The front edge of a model glider's wing panel has to give the covering a smooth, hard nose to wrap round. It runs straight from the centre to a tip block 630 mm out, sweeping aft 53.6 mm and dropping 1.6 mm on the way. Ribs hold it from behind, at most 68 mm apart, and their notches can be cut to suit. Thin wooden skins meet it above and below, and the wing's section wants a nose radius of about 2 mm from end to end. It must survive grass, and a hand pressing with 10 N between two ribs. Two per aircraft make 1,000 a year.

A nose of constant radius needs no shaping: a plain round dowel already has it. I take 4 mm spruce dowel and saw it to 631.6 mm, just short of the distance between its ends. A square strip planed to shape would do the same job with more handwork on each of 1,000 pieces.

A 10 N press midway between ribs 68 mm apart bends it with at most 10 × 68 / 4 = 170 N·mm, reckoned as if the ribs left it free to turn. Over a section modulus of 6.3 mm³ that is 27 MPa, which straight-grained spruce bears easily.

Being round, the dowel has no right way up and fits either wing. The ends are cut square.

The model, in FreeCAD:

```python
"""Leading edge."""

import FreeCAD as App
import Part
from FreeCAD import Vector

PANEL = 630
ROOT_CHORD, END_CHORD = 179, 126
TE_RUN, TE_SLOPE = 5, 0.21  # the two surfaces would meet this far behind the blunt trailing edge
SECTION = [  # modified N-10, from below round the nose: % of chord aft, % of chord up, radius
    (16, 0, 250), (8, 0.25, 60), (3.4, 0.8, 11), (-1.2, 3, 2.05), (2.2, 6.3, 11), (6, 8.4, 30),
    (11.5, 10.1, 45), (18.8, 11.1, 50), (30.5, 11.1, 200), (43, 10.5, 250), (56, 44 * TE_SLOPE, 150)]
NOSE = 3
LE_D = 4  # nose dowel


def chord(x):
    return ROOT_CHORD + (END_CHORD - ROOT_CHORD) * x / PANEL + TE_RUN


def station(x, percent):
    return chord(x) * (1 - percent / 100) - TE_RUN


def wing_bends():
    """The skin is flats and round bends, so that it unrolls: each bend's axis point and way, both normals, and radius."""
    rows = [(100, 0, 0), *SECTION, (100, 0, 0)]
    root, end = ([Vector(x, station(x, aft), chord(x) * up / 100) for aft, up, _ in rows] for x in (0, PANEL))
    normals = [(b - a).cross(c - a).normalize() for a, b, c in zip(root, root[1:], end)]
    return [(a - (m + n) * (row[2] / (1 + m.dot(n))), (b - a).normalize(), m, n, row[2])
            for a, b, m, n, row in zip(root[1:], end[1:], normals, normals[1:], SECTION)]


def skin_point(k, share, x, depth):
    """A point of bend k at station x."""
    centre, way, first, last, radius = wing_bends()[k]
    point = centre + (first * (1 - share) + last * share).normalize() * (radius - depth)
    return point + way * ((x - point.x) / way.x)


LE_ROOT, LE_END = (skin_point(NOSE, 0.5, x, SECTION[NOSE][2]) for x in (0.4, PANEL - 0.2))
LE_LENGTH = round((LE_END - LE_ROOT).Length - 0.05, 1)

dowel = Part.makeCylinder(LE_D / 2, LE_LENGTH)

result = dowel
Part.show(result)
```
